The door of a control cabinet is held open by a flat link that swings level above the cabinet's floor. Its far end carries a slider, which runs in a slotted rail on the door and stops it at 120°.

- Pivot: a shoulder screw, 8 mm in diameter with a 10 mm shoulder. Two 1.6 mm nylon washers, one 2 mm steel washer and a wave washer share that length with the link. The wave washer is 3 mm high when free and works best pressed to between 1.5 and 2 mm.
- Slider: a screw with an M6 thread, clamped to the link by a nut, 220 mm from the pivot.
- The rail is 3 mm thick and passes 2 mm above the link, which must not sag or rub. The slider's screw ends 8 mm below the link, and clears the rim of the cabinet's opening by 1.6 mm.
- A push on the open door pulls the link with 800 N.
- Room: 40 mm wide.
- Indoor use; 200 a year.

The washers leave about 3 mm of the shoulder for the link, and that sets the sheet. With 3 mm the wave washer is pressed to 1.8, so its friction holds the door wherever it is left.

Strength suffices. Beside the pivot hole, 800 N acts on (30 − 8.4) × 3 = 65 mm², or 12 MPa. The rail pulls the slider 5 mm above the middle of the link, though, and that adds bending of up to 800 × 5 / (21.6 × 3² / 6) = 123 MPa. Together they make 136 MPa, and S235 yields at 235 MPa. Sag matters too, as the link is carried at one end only. At 30 wide and 3 thick it droops by about 0.2 mm at the slider. That is away from the rail, and well within the 1.6 mm between the slider's screw and the rim.

The pivot hole is 8.4, to turn freely on the shoulder. The other is 6.4, a close fit on the M6 thread, because the slider is clamped and must not shift.

Both ends are full rounds, so no corner catches cables or fingers. It is laser cut from S235, tumbled to dull the edges, and zinc plated.

CAD program (build123d, mm):

```python
"""Stay link."""

from build123d import *

STAY_L = 220
STAY_W = 30
STAY_T = 3
SHOULDER_D = 8
STAY_HOLE = SHOULDER_D + 0.4
WASHER = {4: (4.3, 9, 0.8), 6: (6.4, 12, 1.6), 8: (8.4, 16, 1.6)}
UP = (Align.CENTER, Align.CENTER, Align.MIN)
Z = Vector(0, 0, 1)
CUT = Mode.SUBTRACT


def boss(d, length, points=((0, 0, 0),), way=Z, mode=Mode.ADD):
    with Locations(*[Plane(p, z_dir=way).location for p in points]):
        Cylinder(d / 2, length, align=UP, mode=mode)


def drill(d, depth, points=((0, 0, 0),), way=Z):
    boss(d, depth, points, way, CUT)


with BuildPart() as link:
    with BuildSketch():
        with Locations((STAY_L / 2, 0)):
            SlotCenterToCenter(STAY_L, STAY_W)
    extrude(amount=STAY_T)
    drill(STAY_HOLE, STAY_T)
    drill(WASHER[6][0], STAY_T, [(STAY_L, 0)])

result = link.part
```
